Two battery packs ride on top of a drone, and crews in gloves swap them by lowering them in from above. This part locates them and ties them to the deck.

Each pack is 364 mm long (x), 186 wide and 98 high, and weighs 15 kg; they lie side by side. A 4 mm rubber pad goes beneath them. The deck has M4 threads at (±155, ±60) and (±45, ±135) from the centre, with spacers 5 mm high and 8 mm across. Two lashing straps, 25 mm wide and 1.5 thick, run round both packs at x = ±72 and pass under your part.

Plugs enter the packs' rear ends; their lower edges are 32 mm above the spacers' tops. The canopy leaves ±198 mm in width, and other equipment leaves ±200 in length.

Hard landings reach 2 g. Some spray gets in. One per aircraft, 200 a year.

The straps hold the packs down and sideways, so the tray only has to stop them lengthwise. One 2 mm sheet of 5052-H32, cut by laser and bent up at both ends, does that.

The lips stand 365 mm apart, 0.5 mm from each end of a pack. Above 15 mm they flare outwards by 30°, so a pack that comes down 6 mm off slides into place. They end about 27 mm up, below the plugs. If all 30 kg push on one lip at 2 g, 589 N some 13 mm up bends its 340 mm width to 34 MPa, far below yield.

The floor is 390 mm wide, just enough for four slots of 26 × 3 mm outside the packs, where the straps pass down into the gap that the spacers leave. Twelve long slots lighten the floor and drain it. On the brake the flares come first, then the lips.

The part in build123d (millimetres):

```python
"""Battery tray."""

import math
from build123d import *

CLEAR = {3: 3.4, 4: 4.5, 5: 5.5, 6: 6.6, 8: 9}  # ISO 273 clearance holes
BATTERY_L = 364
BATTERY_W = 186
BATTERY_Y, TRAY_L = BATTERY_W / 2, BATTERY_L + 1
TRAY_T = 2
TRAY_W = 390
TRAY_LIP, TRAY_LIP_W, TRAY_FLARE, TRAY_FLARE_ANGLE = 15, 340, 13, 30  # the lips lead a pack in from 6 mm off
TRAY_SCREWS = [(i * x, j * y) for x, y in ((155, 60), (45, 135)) for i in (-1, 1) for j in (-1, 1)]
STRAP_X = 72
STRAP_W = 25
STRAP_Y = BATTERY_Y + BATTERY_W / 2


def sin(degrees):
    return math.sin(math.radians(degrees))


def cos(degrees):
    return math.cos(math.radians(degrees))


TRAY_FLAT = TRAY_L - 2 * TRAY_T  # between the bends


def tray_outline(width, screw_hole):
    with BuildSketch() as outline:
        Rectangle(TRAY_FLAT, width)
        if width > 2 * STRAP_Y:
            with GridLocations(2 * STRAP_X, 2 * STRAP_Y + 3, 2, 2):
                Rectangle(STRAP_W + 1, 3, mode=Mode.SUBTRACT)
        with GridLocations(110, 2 * BATTERY_Y, 3, 2), GridLocations(30, 0, 2, 1):
            SlotOverall(110, 14, rotation=90, mode=Mode.SUBTRACT)
        with Locations(*TRAY_SCREWS):
            Circle(screw_hole / 2, mode=Mode.SUBTRACT)
    return outline.sketch


floor = tray_outline(TRAY_W, CLEAR[4])
with BuildPart() as tray:
    extrude(floor, amount=TRAY_T)
    with BuildSketch(Plane.XZ):
        with BuildLine():
            x = (TRAY_L + TRAY_T) / 2
            FilletPolyline((TRAY_FLAT / 2 - TRAY_T, TRAY_T / 2), (x, TRAY_T / 2), (x, TRAY_LIP),
                           (x + TRAY_FLARE * sin(TRAY_FLARE_ANGLE), TRAY_LIP + TRAY_FLARE * cos(TRAY_FLARE_ANGLE)), radius=1.5 * TRAY_T)
        trace(line_width=TRAY_T)
        mirror(about=Plane.YZ)
    extrude(amount=TRAY_LIP_W / 2, both=True)

result = tray.part
```
